A glossy black panel dresses the underside of a patient-lifting trolley, on a belly whose middle line, measured from the rope's axis and the rail's underside, lies 248 mm down at 111 mm behind, 271 at 280, 248 at 455 and 226 at 545, and which rises with the square of the width, by 18 mm at 160 mm out, until this crown ends 170 mm out at 200 mm behind and 133 mm out at 400. The belly's own edge narrows from 84 mm out at 497 mm behind to 42 mm out at 546, where the belly ends. In front it meets a bezel whose rear edge runs from 163 mm out at 110 mm behind to 54 mm out at 184; on its face sits a light strip, 4 mm larger all round than a badge with corners 44, 65, 53 and 25 mm out at 192, 240, 345 and 446 mm behind, lit from inside the belly. It must be flame-retardant, and 40 are needed a year.

The panel is large, thin and gently crowned, which suits vacuum forming over a single tool. High-gloss flame-retardant ABS comes with its finish, so it needs no paint. After forming the wall is 2.7 mm, and 0.1 mm is left behind it for adhesive.

The outline stays on the crown, up to about 168 mm out, because beyond it the belly turns up and the panel would lift off. In front it follows the bezel with a 1 mm gap, which hides small errors in placing. The rear corners have a 25 mm radius.

Light has to come through, so the middle is cut out 2 mm inside the badge's outline. The strip then rests on 6 mm of panel all round, and the cut edge is hidden. All edges are trimmed on the router. Beside the bezel's rounded corners the two front corners narrow toward the front: carried on to 106 mm behind the rope's axis, they would end in tips only 0.6 mm wide, which would chip under the cutter. So they are cut off square at 112 mm, where they are 3.8 mm wide.

The part in build123d (millimetres):

```python
"""Gloss panel."""

import functools
import math
from build123d import *

WALL = 2.7  # formed sheet after thinning
BOND = 0.2  # glue line between covers
NOSE_DRAFT = 3
HULL_HIGH = -70
KEEL = [(254, -153), (115, -187), (-111, -248), (-280, -271), (-455, -248), (-545, -226)]  # y, z of the belly's middle line
CROWN, CROWN_X = 18, 160  # the belly rises so much at this width
BEZEL = [(112, 114), (163, -110), (54, -184)]
GLOSS = [(164, -112), (168, -200), (156, -300), (127, -400), (72, -500), (36, -541)]  # starts where the front corners are wide enough to trim
BADGE = [(44, -192), (65, -240), (53, -345), (25, -446)]
GLOSS_BACK = BOND / 2  # its thinner glue line
GLOSS_FACE = GLOSS_BACK + WALL
GLOSS_LAP = 2  # the panel reaches so far under the badge
COVER_SCREW_Z = -103


def through(rows, t):
    """The smooth curve through rows of (t, value), at t."""
    return sum(v * math.prod((t - b) / (a - b) for b, _ in rows if b != a) for a, v in rows)


def steps(start, end, count):
    return [start + (end - start) * k / count for k in range(count + 1)]


def both_sides(half):
    """A closed outline from its +x half."""
    return half + [(-x, y) for x, y in reversed(half) if x]


def outline(points, radius=0, plane=Plane.XY):
    """A polygon on a plane, with one corner radius or one for each corner."""
    radii = radius if isinstance(radius, (tuple, list)) else [radius] * len(points)
    turns_left = sum(a[0] * b[1] - a[1] * b[0] for a, b in zip(points, points[1:] + points[:1])) > 0
    with BuildSketch(plane) as sketch:
        Polygon(*(points if turns_left else points[::-1]), align=None)
        for point, r in zip(points, radii):
            if r:
                fillet(sketch.vertices().sort_by_distance(point)[0], r)
    return sketch.sketch


def grown(sketch, amount):
    with BuildSketch() as larger:
        add(sketch)
        offset(amount=amount)
    return larger.sketch


def crown_z(x, y):
    return through(KEEL, y) + CROWN * (x / CROWN_X) ** 2


def skin_section(height, xs, spacing, station, inset):
    """A section above a skin, so far inside it; it leans as the nose does."""
    lean = math.tan(math.radians(NOSE_DRAFT))
    place = lambda x, z: Vector(x, station + (z - COVER_SCREW_Z) * lean, z)
    points = []
    for x in xs:
        y = place(x, height(x, place(x, height(x, station)).Y) + inset).Y
        sx, sy = (height(x + 0.01, y) - height(x - 0.01, y)) / 0.02, (height(x, y + 0.01) - height(x, y - 0.01)) / 0.02
        rise = inset * math.sqrt(1 + sx * sx + sy * sy) / (1 + sx * sx)
        points.append(place(x - sx * rise, height(x, y) + rise))
    a, b, top = points[0], points[-1], HULL_HIGH + inset
    sides = Wire.make_polygon([b, place(b.X, top), place(a.X, top), a], close=False)
    return Face(Wire([Edge.make_spline(points, parameters=spacing), *sides.edges()]))


@functools.cache
def crown(inset):
    """All that lies above the belly's crowned middle, so far inside it."""
    xs = steps(-190, 190, 6)
    with BuildPart() as body:
        loft([skin_section(crown_z, xs, steps(0, 1, 6), y, inset) for y in steps(140, -560, 14)])
    return body.part


def bezel_outline():
    return outline(both_sides(BEZEL), (34, 12, 30, 30, 12, 34))


def gloss_window():
    return grown(badge_outline(), -GLOSS_LAP)


def gloss_outline():
    with BuildSketch() as plan:
        with BuildLine():
            edge = Spline(GLOSS)
            Polyline(edge @ 1, (0, GLOSS[-1][1]), (0, GLOSS[0][1] - 30), (GLOSS[0][0] - 20, GLOSS[0][1]), edge @ 0)
        make_face()
        mirror(about=Plane.YZ)
        add(grown(bezel_outline(), 1), mode=Mode.SUBTRACT)
        fillet(plan.vertices().group_by(Axis.Y)[0], 25)
        add(gloss_window(), mode=Mode.SUBTRACT)
    return plan.sketch


def badge_outline():
    return outline(both_sides(BADGE), (20, 80, 300, 14, 14, 300, 80, 20))


plan = gloss_outline()
inner = -GLOSS_BACK
outer = -GLOSS_FACE

with BuildPart() as layer:
    extrude(plan.moved(Pos(0, 0, -120)), 200, dir=(0, 0, -1))
    add(crown(outer), mode=Mode.INTERSECT)
    add(crown(inner), mode=Mode.SUBTRACT)

result = layer.part
```
